A tool changer has to be mounted on a robot's flange to ISO 9409-1-100-6-M8: recess Ø63 × 6, six M8 threads on Ø100 and a Ø8 pin hole on that circle. The changer, Ø92, sits on the same axis on the other side, with a pilot Ø40 × 3, six M8 screws on Ø72 and a Ø6 dowel on that circle. This part joins the two. It also holds the end of the tool's cable hose, whose clip stands on the changer's side, 126 mm off the axis, with two M6 screws 46 mm apart in the radial direction. Back to back with the clip sits an I/O module with two M5 screws 40 mm apart crosswise. The tool and its load weigh 45 kg, centred 250 mm ahead of the flange, and see up to 2.8 g. The rim has two spare M5 threads, closed by short screws: one opposite the arm that holds the hose, and one on the flat that leads to that arm. Plan for 150 a year.

Both bolt circles, both pilots and an arm for the hose fit in one flat plate, milled from 6061-T6 and anodised.

A 5 mm high spigot of Ø62.96 centres it in the flange, and a Ø8 pin hole sets its angle. The plate is 14 mm thick. The flange screws' heads lie 8.5 mm deep, because the changer partly covers them and must sit flat; 5.5 mm remains under each head. The same 14 mm gives the changer's M8 screws about 1.7 diameters of thread.

A stop loads the joint with 45 × 9.81 × 2.8 × 0.25 = 309 Nm. That pulls the worst flange screw with 309 / (3 × 0.05) = 2.1 kN, little for an M8.

From the Ø175 disc an arm 56 mm wide reaches 158 mm out, just past the clip's foot. Clip and module screw into through threads from opposite faces. Large hollow curves join arm and disc.

The part in FreeCAD (millimetres):

```python
"""Tool plate. Mates with ISO 9409-1-100-6-M8; its arm carries the hose's end and the tool's module."""

import math
import FreeCAD as App
import Part
from FreeCAD import Vector

SLIP = 0.04
# Thread size: pitch, clear, sink
M = {5: (0.8, 5.5, 10), 8: (1.25, 9, 14)}


def spaced(count, first=0):
    return tuple(first + 360 * k / count for k in range(count))


# Bolts: size, pcd, angles
FLANGE_RECESS = 63
FLANGE_BOLTS = (8, 100, spaced(6))
FLANGE_PIN = (8, 100, (30,))
FLANGE_PIN_D = 8
HOLDER_SCREW = 23
TOOL_PLATE_D, TOOL_PLATE_T, TOOL_ARM, TOOL_ARM_W, TOOL_HOLDER_X = 175, 14, 158, 56, -126
CHANGER_BOLTS = (8, 72, spaced(6))
CHANGER_PILOT = (40, 3)
CHANGER_PIN = (6, 72, (90,))
# Dowels: diameter, depth sunk
TOOL_DOWEL = (6, 8)
TOOL_PIN = (FLANGE_PIN_D, 8)
MODULE_SCREWS = (-20, 20)
UP = Vector(0, 0, 1)
DOWN = Vector(0, 0, -1)


def polar(r, angle):
    return r * math.cos(math.radians(angle)), r * math.sin(math.radians(angle))


def circle_of(bolts, z=0):
    """The places of a circle of bolts, at height z."""
    size, pcd, angles = bolts
    return [Vector(*polar(pcd / 2, a), z) for a in angles]


def belt(circles):
    """The outline that runs anticlockwise round circles (u, v, radius); a negative radius is a hollow."""
    pairs = list(zip(circles, [*circles[1:], circles[0]]))
    normals = [math.atan2(b[1] - a[1], b[0] - a[0]) - math.acos((a[2] - b[2]) / math.dist(a[:2], b[:2])) for a, b in pairs]

    def on(c, angle):
        return Vector(c[0] + c[2] * math.cos(angle), c[1] + c[2] * math.sin(angle), 0)

    edges = []
    for k, (a, b) in enumerate(pairs):
        turn = (normals[k] - normals[k - 1]) % math.tau - (math.tau if a[2] < 0 else 0)
        edges.append(Part.Arc(*(on(a, normals[k - 1] + turn * t) for t in (0, 0.5, 1))).toShape())
        edges.append(Part.LineSegment(on(a, normals[k]), on(b, normals[k])).toShape())
    return Part.Face(Part.Wire(edges))


def holes(places, d, depth, into=DOWN):
    """Plain holes from each place."""
    return [Part.makeCylinder(d / 2, depth, place, into) for place in places]


def tapped(places, size, depth, into=DOWN, through=False):
    """Threads at their major diameter; a blind one ends in its tap drill's hole."""
    tools = holes(places, size, depth, into)
    if not through:
        pitch = M[size][0]
        tools += holes(places, size - pitch, depth + math.ceil(2 * pitch), into)
    return tools


def reamed(places, d, depth, into=DOWN):
    """Blind holes for dowels; the drill goes 1 deeper than the reamer."""
    return holes(places, d, depth, into) + holes(places, d - 0.3, depth + 1, into)


def sunk(places, size, seat, depth, into=DOWN):
    """Counterbored clearance holes: the head bears at seat below each place."""
    pitch, clear, sink = M[size]
    return holes(places, sink, seat, into) + holes(places, clear, depth, into)


TOOL_PLATE = [(0, 0, TOOL_PLATE_D / 2), (-103, TOOL_ARM_W / 2 + 20, -20), (10 - TOOL_ARM, TOOL_ARM_W / 2 - 10, 10), (10 - TOOL_ARM, 10 - TOOL_ARM_W / 2, 10), (-103, -TOOL_ARM_W / 2 - 20, -20)]
TOOL_PILOT_H = 5
FLAT_ANGLE = math.degrees(math.atan2(TOOL_PLATE[-1][1], TOOL_PLATE[-1][0]) + math.acos((TOOL_PLATE_D / 2 - TOOL_PLATE[-1][2]) / math.hypot(*TOOL_PLATE[-1][:2])))
RIM_SCREWS = ((0, 0), (FLAT_ANGLE, -18))  # angle, along
PLATE_DOWEL = circle_of(CHANGER_PIN, -TOOL_PLATE_T)[0]
# The flange faces the plate, so its pin's y is reversed here
pin = circle_of(FLANGE_PIN)[0]
TOOL_PIN_SEAT = Vector(pin.x, -pin.y, 0)

under = Vector(0, 0, -TOOL_PLATE_T)
plate = belt(TOOL_PLATE).translated(under).extrude(Vector(0, 0, TOOL_PLATE_T))
pilot = Part.makeCylinder((FLANGE_RECESS - SLIP) / 2, TOOL_PILOT_H)
pilot = pilot.makeChamfer(0.5, [e for e in pilot.Edges if abs(e.CenterOfMass.z - TOOL_PILOT_H) < 1e-6])
part = plate.fuse(pilot).removeSplitter()

tools = sunk(circle_of(FLANGE_BOLTS, -TOOL_PLATE_T), 8, 8.5, TOOL_PLATE_T, UP)
tools += holes([TOOL_PIN_SEAT], *TOOL_PIN)
tools += holes([under], CHANGER_PILOT[0], CHANGER_PILOT[1] + 1, UP)
tools.append(Part.makeCone(CHANGER_PILOT[0] / 2 + 0.5, CHANGER_PILOT[0] / 2, 0.5, under, UP))
tools += tapped(circle_of(CHANGER_BOLTS), 8, TOOL_PLATE_T, through=True)
tools += reamed([PLATE_DOWEL], *TOOL_DOWEL, UP)
for angle, along in RIM_SCREWS:
    spin = App.Rotation(UP, angle)
    place = spin.multVec(Vector(TOOL_PLATE_D / 2, along, -TOOL_PLATE_T / 2))
    tools += tapped([place], 5, 10, spin.multVec(Vector(-1, 0, 0)))
tools += tapped([Vector(TOOL_HOLDER_X + side * HOLDER_SCREW, 0, 0) for side in (-1, 1)], 6, TOOL_PLATE_T, through=True)
tools += tapped([Vector(TOOL_HOLDER_X, y, 0) for y in MODULE_SCREWS], 5, TOOL_PLATE_T, through=True)

result = part.cut(tools).removeSplitter()
Part.show(result)
```
